One sheet of the iron core of a 50 W servo motor with twelve wound teeth. Angles count from the first tooth.
- Outside: glued into a 35 mm bore.
- Inside: a ten-pole magnet rotor of 20.42 diameter turns at up to 6000 rpm; keep at least 0.25 of gap.
- Each tooth carries 107 turns of wire, 0.24 over its enamel. A needle up to 0.8 wide lays it through the slot's mouth. Paper lines the slot, 0.15 on each side, and a further 0.18 of paper shuts its mouth from within after winding.
- Insulators on both ends locate by three pegs of 0.85 diameter at 16.25 radius, at 0°, 150° and 210°.
- A 2.02 dowel in the housing sets the core's angle. It comes in at 30°, leaning 5° to the radius, and its tip reaches to 17.0 from the axis.
- Quantity: 39 to a motor, 1,170,000 a year.

Five pole pairs at 6000 rpm reverse the flux in the iron 1,000 times a second, so the sheet is thin: 0.35 mm M270-35A, bought with insulated faces. Over a million a year call for a progressive die.

The 21 mm bore leaves 0.29 mm to the rotor, and the 34.96 mm outside leaves a thin glue line. Teeth are 2.5 mm wide. Each tooth's flux splits two ways, so the ring behind needs at least 1.25 mm; it has 1.48 mm at its thinnest, behind the middle of a slot.

A bare slot has about 19.7 mm². The lining takes 2.5 mm², a 0.8 mm lane for the needle 3.3 mm² and the paper behind the mouth 0.5 mm², which leaves 13.4 mm² for two coil sides. They need 214 × 0.24² = 12.3 mm², so they fit, but only if the wire is wound in neat layers. The slot's 1.4 mm mouth leaves 1.1 mm between the linings for the needle.

Peg holes of 1 mm and the 2.15 mm dowel groove lie over teeth, where no slot narrows the ring. The groove's extra width takes the dowel's lean.

The model, in CadQuery:

```python
"""Stator lamination."""

import math
import cadquery as cq

SLOTS = 12
STATOR_D, STATOR_BORE = 34.96, 21
SHEET_T = 0.35
TOOTH_STEP = 360 / SLOTS
HALF_STEP = TOOTH_STEP / 2
TOOTH_W, SLOT_OPENING, SLOT_CORNER_R = 2.5, 1.4, 0.2
SLOT_IN, SLOT_OUT = 11.2, 15.45  # along the tooth
GUIDE_W, GUIDE_FLOOR, GUIDE_ANGLE = 2.15, 16.85, TOOTH_STEP  # groove for the frame's dowel
PEG_CIRCLE_R = 16.25
PEG_HOLE_D = 1
PEG_TEETH = (0, 5, 7)


def polar(r, angle):
    return r * math.cos(math.radians(angle)), r * math.sin(math.radians(angle))


def lean(height, angle):
    return height * math.tan(math.radians(angle))


def turned(point, angle):
    cos, sin = polar(1, angle)
    return point[0] * cos - point[1] * sin, point[0] * sin + point[1] * cos


def slot_side():
    """One side of a stator slot about +X, from the bore through the mouth to the middle of its back"""
    mouth, flank, slant = SLOT_OPENING / 2, -TOOTH_W / 2, math.cos(math.radians(HALF_STEP))
    return [(STATOR_BORE / 2 - 1, mouth), (SLOT_IN / slant - lean(mouth, HALF_STEP), mouth),
            turned((SLOT_IN, flank), HALF_STEP), turned((SLOT_OUT, flank), HALF_STEP), (SLOT_OUT / slant, 0)]


side = slot_side()
slot = (
    cq.Workplane("XY")
    .polyline([(x, -y) for x, y in side[:-1]] + side[::-1])
    .close()
    .extrude(SHEET_T)
    .edges("|Z")
    .filter(lambda e: abs(e.Center().y) > SLOT_OPENING)
    .fillet(SLOT_CORNER_R)
)

PEGS = [polar(PEG_CIRCLE_R, tooth * TOOTH_STEP) for tooth in PEG_TEETH]

guide = (
    cq.Workplane("XY")
    .box(GUIDE_W, GUIDE_W, SHEET_T, centered=(True, True, False))
    .edges("|Z")
    .fillet(SLOT_CORNER_R)
    .translate((GUIDE_FLOOR + GUIDE_W / 2, 0, 0))
    .rotate((0, 0, 0), (0, 0, 1), GUIDE_ANGLE)
)

lamination = (
    cq.Workplane("XY")
    .circle(STATOR_D / 2)
    .circle(STATOR_BORE / 2)
    .pushPoints(PEGS)
    .circle(PEG_HOLE_D / 2)
    .extrude(SHEET_T)
    .cut(guide)
)
for i in range(SLOTS):
    lamination = lamination.cut(slot.rotate((0, 0, 0), (0, 0, 1), HALF_STEP + i * TOOTH_STEP))

result = lamination
```
